Mains enters a laboratory shaker through a panel whose outer face is at y 137 (x from the middle, bench z 0). It holds a snap-in inlet (opening 27.4 × 31.4 mm at x −26, z 55), a snap-in switch (22 × 19.2 mm at x 26, z 52), both made for 1.5 mm sheet, and an M4 earth stud at x 0, z 42. An iron chassis has M4 threads in its top, z 88, at x ±60, y 101, and the base has two ribs at x ±40 with slots 2.3 mm wide from z 12 to 19. The panel must stand the push of the mains plug and keep drips off the inlet and switch, whose bodies reach forward to y 117. It is lowered past a stage that reaches back to y 110 within x ±15 and y 94 within x ±37; posts limit the width to x ±74. Yearly need: 1,500.

One bent sheet can hold the mains fittings, roof them and carry the earth. I use 1.5 mm galvanised steel, the thickness that the snap-in units grip, laser-cut and bent once. The bare zinc gives the earth stud good contact.

The upright face is 140 mm wide. At z 88 it turns forward into a flange that lies on the chassis and reaches y 94. This flange covers the bodies of inlet and switch, and two M4 screws hold it through 4.5 mm holes.

The plug enters above the inlet's fuse drawer, with its middle at z 60, so it pushes about 28 mm below the flange and would bend the face inward if only the top were held. So the lower edge, at z 13, stands 6 mm deep in the slots of the two ribs. They need no screws, and the panel drops in from above.

A notch in the flange's front edge, 80 mm wide and narrowing to 28 mm over a depth of 19 mm, lets the panel pass the stage on its way down.

CAD program (CadQuery, mm):

```python
"""Rear panel."""

import math

import cadquery as cq

SHEET = 1.5
BEND_R = 1.5
CHASSIS_TOP = 88
REAR_Y, REAR_HALF, REAR_BOTTOM, REAR_SCREWS = 137, 70, 13, [(-60, 101), (60, 101)]
INLET_AT, INLET, SWITCH_AT, SWITCH, STUD_AT = (-26, 55), (27.4, 31.4), (26, 52), (22, 19.2), (0, 42)


def rear_plane():
    return cq.Workplane("XZ", origin=(0, REAR_Y, 0))


def rounded(size, r, at=(0, 0)):
    return rear_plane().moveTo(*at).rect(*size).extrude(SHEET).edges("|Y").fillet(r)


def quarter(origin, length):
    """A right-angled bend in the first quadrant of the plane."""
    corner = cq.Workplane("YZ", origin=origin).rect(10, 10, centered=False).extrude(length)
    return (
        cq.Workplane("YZ", origin=origin)
        .circle(BEND_R + SHEET)
        .circle(BEND_R)
        .extrude(length)
        .intersect(corner)
    )


def rear_face():
    return (
        rear_plane()
        .moveTo(0, REAR_BOTTOM)
        .rect(2 * REAR_HALF, CHASSIS_TOP - BEND_R - REAR_BOTTOM, centered=(True, False))
        .extrude(SHEET)
        .edges("|Y and <Z")
        .fillet(3)
        .cut(rounded(INLET, 1, INLET_AT))  # IEC 60320 C14 with fuse drawer
        .cut(rounded(SWITCH, 0.3, SWITCH_AT))  # rocker switch
        .cut(rear_plane().moveTo(*STUD_AT).circle(2).extrude(SHEET))
    )


def rear_roof():
    front, back = REAR_SCREWS[0][1] - 7, REAR_Y - SHEET - BEND_R
    notch = 40 - 19 / math.tan(math.radians(36))
    screws = (
        cq.Workplane("XY", origin=(0, 0, CHASSIS_TOP))
        .pushPoints(REAR_SCREWS)
        .circle(2.25)
        .extrude(SHEET)
    )
    return (
        cq.Workplane("XY", origin=(0, 0, CHASSIS_TOP))
        .polyline([
            (-REAR_HALF, back),
            (-REAR_HALF, front),
            (-40, front),  # the notch lets the panel pass the stage
            (-notch, front + 19),
            (notch, front + 19),
            (40, front),
            (REAR_HALF, front),
            (REAR_HALF, back),
        ])
        .close()
        .extrude(SHEET)
        .edges("|Z and (not >Y)")
        .fillet(3)
        .cut(screws)
    )


result = (
    rear_face()
    .union(quarter((-REAR_HALF, REAR_Y - SHEET - BEND_R, CHASSIS_TOP - BEND_R), 2 * REAR_HALF))
    .union(rear_roof())
)
```
